A small driverless delivery vehicle needs 100 of these a year: the long member along one side of its chassis, which carries the body deck. Measured from the member's mid-length, 30 mm square posts meet its underside at ±105 mm, and 30 mm wide end tubes meet its inner side at ±413 mm. The deck lies flat on top and is held by M6 screws at ±100 and ±300 mm, driven from above once the chassis is closed. At full bump the suspension pushes up with 1.3 kN at each end tube. The vehicle works outdoors in rain.

Where the tube is whole, the worst bending is at the post's outer face, 293 mm from the end tube: 1.3 kN × 293 mm = 381 N m. A 30 × 30 mm tube with a 3 mm wall has a section modulus of about 2550 mm³, so it sees 149 MPa. Over the post, the deck screw's hole at ±100 mm leaves about 2000 mm³. Even if the post took none of the bending, 1.3 kN × 308 mm = 400 N m would make 200 MPa there. S235 yields at 235 MPa, and is enough. The same width as the posts and end tubes gives flush joints to weld.

I saw it to 856 mm, so that its ends finish level with the outer faces of the end tubes. Nobody can hold a nut inside a closed tube, so the top wall has four 9 mm holes for blind rivet nuts. Each mouth is countersunk to 10 mm: the nut's head then lies flush and the deck sits flat. The holes go through the top wall only. The rail is coated with the welded frame, against the rain. But the coat doesn't reach far into the tube, and with open ends spray would get in and rust it from inside. So I close each end with a plastic plug for 30 × 30 × 3 mm tube, pushed in after coating. The end tube's weld is ground flush across the rail's end before that, so that the plug's head seats.

The model, in OpenSCAD:

```openscad
// Frame rail. It runs along z, with its mid-length at the origin, and its top wall faces +x. A plastic plug closes each end after coating.

$fn = 96;
eps = 0.01;

RIVET_HOLE = 9;
LEAD_IN = 0.5;
TUBE = 30;
TUBE_WALL = 3;
END_Y = 413;
FRAME_END = END_Y + TUBE / 2;
RAIL_HOLES = [-300, -100, 100, 300];

// A hole through a wall, with its mouth at the origin.
module hole(d, depth = 8) {
    cylinder(d = d, h = 2 * depth, center = true);
}

module lead_in(d) {
    translate([0, 0, -2 * LEAD_IN])
        cylinder(r1 = d / 2 - LEAD_IN, r2 = d / 2 + LEAD_IN + eps, h = 2 * LEAD_IN + eps);
}

// A length of cold-formed tube about the origin, along z.
module square_tube(w, h, wall, length) {
    linear_extrude(length, center = true)
        difference() {
            offset(r = wall) square([w - 2 * wall, h - 2 * wall], center = true);
            square([w - 2 * wall, h - 2 * wall], center = true);
        }
}

module frame_tube(length, spots) {
    difference() {
        square_tube(TUBE, TUBE, TUBE_WALL, length);
        for (z = spots)
            translate([TUBE / 2, 0, z]) rotate([0, 90, 0]) {
                hole(RIVET_HOLE);
                lead_in(RIVET_HOLE);  // the nut's head lies flush
            }
    }
}

frame_tube(2 * FRAME_END, RAIL_HOLES);
```
